- Closes the battery bay in a toy quadcopter's belly; opened with one finger to change the cell.
- Datum: the flat belly, z up; x runs back from the hinge's axis, y from the middle.
- Hinge: a 1.5 mm pin at z = -2, held in lugs 12.4 mm apart.
- Bay opening: x = 3.6 to 67.4, 26.2 mm wide.
- Catch: the bay's rear wall, 0.8 mm thick, has a slot 13.6 mm wide whose floor is a ledge at z = 0.8. Behind x = 60.4 the slot gives room up to z = 14.
- The cell, 43 x 25 x 9 mm and 14 g, rests on the door from x = 4.2 and warms up in use.
- Load: a 1 m drop stopped over 20 mm, 50 g, so the cell pushes outward with 7 N.
- The door should open about 100° and, when shut, stay within 10 mm below the belly.
- The mould may have two side pins.
- 100,000 a year.

A latch that is flexed at every battery change decides the material: polypropylene bends often without cracking, and door and spring become one injection moulding.

The plate is 0.8 mm thick and overlaps the bay by 0.8 mm. Ribs 2 mm deep under its edges keep it from bowing, and seven slots air the cell. The latch is a U-shaped spring, 1.6 mm thick, that rises into the free space at the rear, which gives it length without making the door longer. Two barbs hook over the ledge. If half the cell's 7 N comes on them at a lever of about 6 mm, the bend sees some 5 MPa.

A finger tab below frees the latch at an estimated 4 to 6.5 N, to be tested. Wings on the tab stop it after 1.9 mm, so it can't be overbent, and a lip pulls the door open. The 12 mm knuckle has a heel that meets the belly at 100°. Two side pins form its bore.

The model, in CadQuery:

```python
"""Battery door. The origin lies 28.2 mm behind the hinge's axis and 15 mm above the belly; x runs back and z up."""

import math
import cadquery as cq

WALL = 0.8
DRAFT = 1.0
SHUT_OFF = 3  # lean of the faces beside which the halves of a mould shut on each other
PLAY, LEAD_IN = 0.2, 0.3  # of pegs and other moulded slip fits
BELLY_Z = -15
CELL_X = -2.5
BAY_X = (-24.6, 39.2)
BAY_W = 26.2
HINGE = (-28.2, -17)
PIN_D = 1.5
KNUCKLE_D = 3.6
KNUCKLE_L = 12
DOOR_OPEN = 100
LATCH_W, LATCH_T, LATCH_TOP, BARB, BARB_W, CATCH_PLAY = 12, 1.6, -2.5, 1.1, 2.4, 0.3  # a finger frees it with an estimated 4 to 6.5 N
TAB_W, TAB_Z, TAB_LIP, TAB_TRAVEL = 16, BELLY_Z - 5, (6.4, 1.2), 1.9  # the tab's wings stop on the door; its lip (width, reach) pulls the door open
DOOR_RIB = (1, 2)  # width, depth


def turned(x, y, angle):
    a = math.radians(angle)
    return x * math.cos(a) - y * math.sin(a), x * math.sin(a) + y * math.cos(a)


def drafted(x0, x1, half_width, z0, z1, angle=DRAFT, neutral=0):
    """A rectangular prism from z0 to z1 that has the given size at the neutral height and narrows toward z1."""
    grow = (neutral - z0) * math.copysign(math.tan(math.radians(angle)), z1 - z0)
    return (
        cq.Workplane("XY", origin=((x0 + x1) / 2, 0, z0))
        .rect(x1 - x0 + 2 * grow, 2 * (half_width + grow))
        .extrude(z1 - z0, taper=angle)
    )


def latch_line():
    """Side view of the door's spring latch: up from the door, over, and down to the catch."""
    x, h = BAY_X[1], LATCH_T / 2
    return [(x - 5.9, BELLY_Z - WALL), (x - 5.5, LATCH_TOP - h), (x - 2.7, LATCH_TOP - h), (x - 0.15 - h, BELLY_Z + WALL + CATCH_PLAY)]


def latch_draft():
    """The latch narrows a little toward its bend."""
    return drafted(BAY_X[1] - 10, BAY_X[1] + 10, LATCH_W / 2, TAB_Z - 1, 0, SHUT_OFF, BELLY_Z)


foot, top_in, top_out, catch = latch_line()
h, under, (lip_w, lip) = LATCH_T / 2, BELLY_Z - WALL, TAB_LIP
face, back = catch[0] + h, catch[0] - h
tab = [(face - 0.1, TAB_Z), (back + 0.1, TAB_Z)]
spring = (  # with a barb at each edge
    cq.Workplane("XZ")
    .polyline([(foot[0] - h, under), (top_in[0] - h, LATCH_TOP), (top_out[0] + h, LATCH_TOP), (face, catch[1]), *tab, (back, catch[1]),
               (top_out[0] - h + 0.15, LATCH_TOP - LATCH_T), (top_in[0] + h - 0.1, LATCH_TOP - LATCH_T), (foot[0] + h, under)])
    .close()
    .extrude(LATCH_W / 2, both=True)
)
for s in (1, -1):
    barb = (
        cq.Workplane("XZ", origin=(0, -s * LATCH_W / 2, 0))
        .polyline([(face - 0.5, catch[1]), (BAY_X[1] + BARB, catch[1]), (BAY_X[1] + BARB, catch[1] + 0.4), (face - 0.8, catch[1] + 4)])
        .close()
        .extrude(-s * BARB_W)
    )
    spring = spring.union(barb)
spring = spring.intersect(latch_draft())

door = (
    cq.Workplane("XY", origin=((BAY_X[0] + BAY_X[1]) / 2, 0, under))
    .rect(BAY_X[1] - BAY_X[0] + 1.6, BAY_W + 1.6)
    .extrude(WALL)
    .edges("|Z")
    .fillet(1.5)
)
for x, width in ((foot[0] + h, LATCH_W + 1), (back - TAB_TRAVEL, TAB_W + 2)):
    door = door.cut(
        cq.Workplane("XY", origin=(x, 0, under - 1)).box(BAY_X[1] + 2 - x, width, WALL + 2, centered=(False, True, False))
    )
# slots cool the cell
slots = cq.Workplane("XY", origin=(CELL_X + 5, 0, under - 1)).rarray(6, 1, 7, 1).slot2D(21, 3.6, 90).extrude(WALL + 2)
door = door.cut(slots)

# A rib along both sides, behind the knuckle and under the latch's foot keeps the door from bowing
(rib_w, rib_h), x0, y = DOOR_RIB, BAY_X[0] - 0.4, BAY_W / 2 + 0.2
rib = drafted(x0, BAY_X[1], y, under, under - rib_h, 2, under)
for a, b in ((x0 + rib_w, foot[0] - rib_w), (foot[0], BAY_X[1] + 5)):
    rib = rib.cut(drafted(a, b, y - rib_w, under - rib_h - 1, under + 1, 2, under))

# The spring, the tab's wings, and the lip between the barbs
wings = drafted(back, face, TAB_W / 2, BELLY_Z, TAB_Z, neutral=catch[1])
pull = (
    cq.Workplane("XZ")
    .polyline([(face - 0.5, catch[1]), (face, catch[1]), (face + 0.08, TAB_Z + 1), (face + lip, TAB_Z + 1), (face + lip, TAB_Z), (face - 0.5, TAB_Z)])
    .close()
    .extrude(lip_w / 2, both=True)
)

# Knuckle, with a heel that meets the belly when the door is open
heel_y = BELLY_Z - HINGE[1]
knuckle = (
    cq.Workplane("XZ", origin=(HINGE[0], 0, HINGE[1]))
    .circle(KNUCKLE_D / 2)
    .extrude(KNUCKLE_L / 2, both=True)
    .polyline([(0, 0), (0.02 - KNUCKLE_D / 2, -0.1), turned(-2.4, heel_y, DOOR_OPEN), turned(-2.4, heel_y - 1.1, DOOR_OPEN), turned(-1, -1.2, DOOR_OPEN)])
    .close()
    .extrude(KNUCKLE_L / 2, both=True)
    .polyline([(0, 0), (1.2, -1.2), (4.4, heel_y - WALL), (4.4, heel_y - 0.25), (0, heel_y - 0.25)])
    .close()
    .extrude(KNUCKLE_L / 2, both=True)
    .moveTo(0, 0)
    .circle((PIN_D + PLAY) / 2)
    .extrude(KNUCKLE_L / 2, both=True, combine="cut")
    .faces("<Y or >Y")
    .edges(cq.selectors.RadiusNthSelector(0))
    .chamfer(LEAD_IN)
)

result = door.union(rib).union(spring).union(wings).union(pull).union(knuckle)
```
